- Closes and stiffens the lower side edge of a dryer's hood, between the outer shell and the inner liner. Insulation lies above.
- Datum: the inner face of the shell's side wall, at its lower edge. The wall is 1.2 mm sheet and 1,075 mm long.
- At each end the shell already has a lip 38 mm wide, turned inward at the same height.
- The liner's flange lies just beneath, and its edge is 25 mm from the side wall. The liner's own wall rises from this flange, 39 mm from the side wall.
- A lifter passes 44 mm from the side wall.
- Screw heads of a handle come down to 35 mm above the lower edge.
- The hood weighs about 42 kg and may rest half its weight on each side.
- 400 a year, for hot, oily air.

Bending this edge from the shell itself would mean a fourth pair of bends, made inside a pan that is already folded on all sides. A separate angle, welded in, avoids that.

Its flat leg is 37 mm wide. It passes the liner's edge by 12 mm, so the hood's side rests on the liner's flange and the insulation space is shut, and it still stays 2 mm clear of the liner's wall, and 7 mm clear of the lifter behind that. The upright leg is 21 mm high, enough to weld to the side wall and well below the handle's screws.

At 998 mm long it fits between the two end lips, 999 mm apart. It is the same 1.21 mm DC01 steel as the shell, laser-cut, bent once and powder coated with it after welding.

The part in CadQuery (millimetres):

```python
"""Hood rim, for the hood's +X side.

The datum, the side wall's inner face at its lower edge, lies at x = SIDE - LIGHT, z = TOP + LIGHT; y = 0 is the middle of the rim's length.
"""

import cadquery as cq

LIGHT = 1.21
SIDE = 490
TOP = 720
HOOD_FRONT = 165
HOOD_REAR = 1240
HOOD_LIP = 38
HOOD_L = HOOD_REAR - HOOD_FRONT

# Bent sheet, centred on the plane: the inside radius is LIGHT.
result = (
    cq.Workplane("XZ")
    .moveTo(SIDE - HOOD_LIP, TOP + LIGHT)
    .lineTo(SIDE - 3 * LIGHT, TOP + LIGHT)
    .tangentArcPoint((2 * LIGHT, 2 * LIGHT))
    .lineTo(SIDE - LIGHT, TOP + 22)
    .lineTo(SIDE - 2 * LIGHT, TOP + 22)
    .lineTo(SIDE - 2 * LIGHT, TOP + 3 * LIGHT)
    .tangentArcPoint((-LIGHT, -LIGHT))
    .lineTo(SIDE - HOOD_LIP, TOP + 2 * LIGHT)
    .close()
    .extrude((HOOD_L - 2 * HOOD_LIP - 1) / 2, both=True)
)
```
